- Seals the flat joint between a motor's encoder housing and its rear cover against dust and drips.
- Datum: centre of the cover.
- Cover: 57.5 square, corner radius 3.
- Housing opening: 50.5 across both ways, with a boss in each corner that begins 21.25 from the centre lines.
- Four M3 screws on a 50.4 square pass through the joint and clamp it.
- Both faces are flat metal. The joint is opened for service.
- Temperature about 100 °C.
- 3,000 a year.

Silicone stays elastic at 100 °C and comes away cleanly when the cover is opened. Sheet of 0.5 mm is cut on a steel-rule die, a cheap tool that makes outline, window and holes in one stroke.

The gasket covers the whole land: 3.5 mm wide along the sides and widening over the corner bosses, where 3.4 mm holes pass the screws. The screws thus hold it in place during assembly, and no groove is needed in either metal face.

It is clamped to 0.4 mm, a squeeze of 20%. That takes up small errors of flatness without pushing the soft strip out of its narrow land.

The model, in FreeCAD:

```python
"""Gasket."""

import FreeCAD as App
import Part
from FreeCAD import Vector
from math import cos, radians, sin

FRAME = 57.5
HALF = FRAME / 2
CORNER_R = 3
GASKET_T = 0.5
M3_CLEAR = 3.4
COVER_PITCH = 50.4
HOUSING_WALL, SCREW_BOSS, BOSS_R, BOSS_ROOT_R = 3.5, 7.5, 2.5, 1


def polar(r, angle):
    return r * cos(radians(angle)), r * sin(radians(angle))


def turned(x, y, angle):
    c, s = polar(1, angle)
    return x * c - y * s, x * s + y * c


def four_ways(points):
    """The points, with any radius that they carry, repeated at each quarter turn."""
    return [(*turned(x, y, 90 * k), *rest) for k in range(4) for x, y, *rest in points]


COVER_HOLES = four_ways([(COVER_PITCH / 2, COVER_PITCH / 2)])
ROOM, BOSS = HALF - HOUSING_WALL, HALF - SCREW_BOSS
SQUARE_OUTLINE = four_ways([(HALF, HALF, CORNER_R)])
WINDOW_OUTLINE = four_ways([(ROOM, BOSS, BOSS_ROOT_R), (BOSS, BOSS, BOSS_R), (BOSS, ROOM, BOSS_ROOT_R)])


def outline(corners):
    """A face through square corners (x, y, radius)."""
    points = [Vector(x, y, 0) for x, y, radius in corners]
    arcs = []
    for i, (x, y, radius) in enumerate(corners):
        point = points[i]
        back = (points[i - 1] - point).normalize()
        ahead = (points[(i + 1) % len(points)] - point).normalize()
        centre = point + (back + ahead) * radius
        middle = centre - (back + ahead).normalize() * radius
        arcs.append((point + back * radius, middle, point + ahead * radius))
    edges = []
    for i, (start, middle, end) in enumerate(arcs):
        edges.append(Part.Arc(start, middle, end).toShape())
        edges.append(Part.LineSegment(end, arcs[(i + 1) % len(arcs)][0]).toShape())
    return Part.Face(Part.Wire(edges))


thickness = Vector(0, 0, GASKET_T)
gasket = outline(SQUARE_OUTLINE).extrude(thickness)
gasket = gasket.cut(outline(WINDOW_OUTLINE).extrude(thickness))
for x, y in COVER_HOLES:
    gasket = gasket.cut(Part.makeCylinder(M3_CLEAR / 2, GASKET_T, Vector(x, y, 0)))

result = gasket
Part.show(result)
```
